- It holds five contact pins on a motor's wound core, so that the driver board can be plugged on and pulled off.
- Datum: the motor's axis, and the core's rear face as height 0. Sizes in mm.
- Core: two 1.3 holes at x = ±6.7, y = 15.8. The part is glued to the core there.
- Pins, all at y = 16.47: three with 1.55 knurled shanks at x = 0 and ±4.6, and two with 1.05 shanks at x = ±8.6. Each runs from a solder tail at height 1.35 to the underside of a collar at 5.85. The collar takes the push of the board's socket.
- Three leads of 0.6 wire arrive at height 2.2 and two of 0.3 at 2.5; all are soldered to the tails.
- The housing surrounds the pins with a round-ended slot, 21 × 4.4, centred on their row, up to height 4.25.
- Beside the winding, up to about 100 °C; 24 V between pins.
- Yearly need: 1,500.

The pins must be insulated from each other and keep their pitch next to a hot winding. Glass-filled PBT does both, and moulding gives all five holes in one shot.

The body is a round-ended bar, 20.4 × 3.8 × 2.5, which leaves 0.3 to the slot all round. Its top is at height 5.85, where the pins' collars rest, so plugging in the board presses them onto the bar. The holes are 0.05 under the shanks, for a press fit.

The bar's underside is at 3.35. That leaves 2 mm of each tail free for solder, and the leads pass below it.

Two legs carry the bar. They start at 2.1 diameter on the core and widen toward the bar with 1.5° of draft. Spigots of 1.2 × 1 locate them in the core's holes. They are 0.1 loose there, so it is the glue that holds the carrier down when the board is pulled off. Holes, legs and spigots all lie along one pull, so the mould needs no slides.

The part in CadQuery (millimetres):

```python
"""Pin carrier. A bar for the five pins, on two legs whose spigots stand in the stack. The wires are soldered to the pins under the bar.

z is counted from the motor's output face: the core's rear face, height 0, is at z = 15.25."""

import cadquery as cq

ROTOR_L = 17.5
EDGE_BREAK = 0.2
KEY_FLAT = 14.3  # from the axis to the flat, toward +y, that clocks the stack
SHEET_T, SHEETS = 0.2, 50
STACK_L = SHEETS * SHEET_T
GLUE_LINE = 0.03
CAP_T = 3
STACK_FRONT = (CAP_T + ROTOR_L - STACK_L) / 2
STACK_REAR = STACK_FRONT + STACK_L
TUBE_FLAT = KEY_FLAT - GLUE_LINE
PIN_SLOT_W = 4.4
BRIDGE_PITCH = 4.6
PIN_Y, SENSOR_PIN_X = TUBE_FLAT + PIN_SLOT_W / 2, 8.6
CARRIER_L, CARRIER_W, CARRIER_T, CARRIER_Z = 20.4, 3.8, 2.5, 18.6
LEG_X, LEG_Y, LEG_D, LEG_DRAFT = 6.7, 15.8, 2.1, 1.5
SPIGOT_D = 1.2
SPIGOT_L = 1
PHASE_PIN = (1.5, 2.6, 2, 2.9)  # hole for the shank, collar, plug, and the outside of its socket
SENSOR_PIN = (1, 1.8, 1, 1.8)
BRIDGES_X = [BRIDGE_PITCH, 0, -BRIDGE_PITCH]  # phases A, B, C
PHASE_PINS = [(x, PIN_Y) for x in BRIDGES_X]
SENSOR_PINS = [(x, PIN_Y) for x in (SENSOR_PIN_X, -SENSOR_PIN_X)]
LEGS = [(x, LEG_Y) for x in (LEG_X, -LEG_X)]

bar = (
    cq.Workplane("XY", origin=(0, 0, CARRIER_Z))
    .pushPoints([(0, PIN_Y)])
    .slot2D(CARRIER_L, CARRIER_W)
    .pushPoints(PHASE_PINS)
    .circle(PHASE_PIN[0] / 2)
    .pushPoints(SENSOR_PINS)
    .circle(SENSOR_PIN[0] / 2)
    .extrude(CARRIER_T)
)
stack_rear = cq.Workplane("XY", origin=(0, 0, STACK_REAR))
legs = stack_rear.pushPoints(LEGS).circle(LEG_D / 2).extrude(CARRIER_Z - STACK_REAR, taper=-LEG_DRAFT)
spigots = (
    cq.Workplane("XY", origin=(0, 0, STACK_REAR))
    .pushPoints(LEGS)
    .circle(SPIGOT_D / 2)
    .extrude(-SPIGOT_L)
    .faces("<Z")
    .edges()
    .chamfer(EDGE_BREAK)
)

result = bar.union(legs).union(spigots)
```
